When a carrier's folding arm is not in use, its loose locking pin needs a place to hang. The pin is 20 mm thick and 130 mm long, weighs about 0.4 kg, and has a collar of 34 mm under its knob. It is to hang upright beside a vertical steel bracket plate, with its axis 24 mm from that plate's face and 24 mm from the vehicle's side. A gloved hand drops it in and pulls it out, in rain and with paint on everything. The bracket is welded and painted with the frame; 72 of these holders are needed a year.

The pin's weight is nothing for steel. What matters is knocks, and a shape that welds straight to the bracket.

The holder is a small plate of 12 mm S355, laser-cut as a half round of 22 mm radius with a straight foot 44 mm wide. The foot reaches the bracket's face 24 mm from the hole's centre, and the side edge stays 2 mm clear of the vehicle's skin.

The hole is 21 mm. One millimetre of play lets a painted or dirty pin drop in, while the 34 mm collar still rests on 6.5 mm of plate all round and keeps the pin upright. With the axis 24 mm out, the collar clears the bracket by 7 mm.

The model, in build123d:

```python
"""Pin eye."""

from build123d import *

SKIN = 12
STAY_PIN_D = 20
PIN_EYE_OUT = 24


def cut_circles(spots, d):
    with Locations(*spots):
        Circle(d / 2, mode=Mode.SUBTRACT)


def span(x0, x1, y0, y1, mode=Mode.ADD):
    with Locations((x0, y0)):
        Rectangle(x1 - x0, y1 - y0, align=Align.MIN, mode=mode)


with BuildPart() as eye:
    with BuildSketch():
        Circle(PIN_EYE_OUT - 2)
        span(2 - PIN_EYE_OUT, PIN_EYE_OUT - 2, 0, PIN_EYE_OUT)
        cut_circles([(0, 0)], STAY_PIN_D + 1)
    extrude(amount=SKIN)

result = eye.part
```
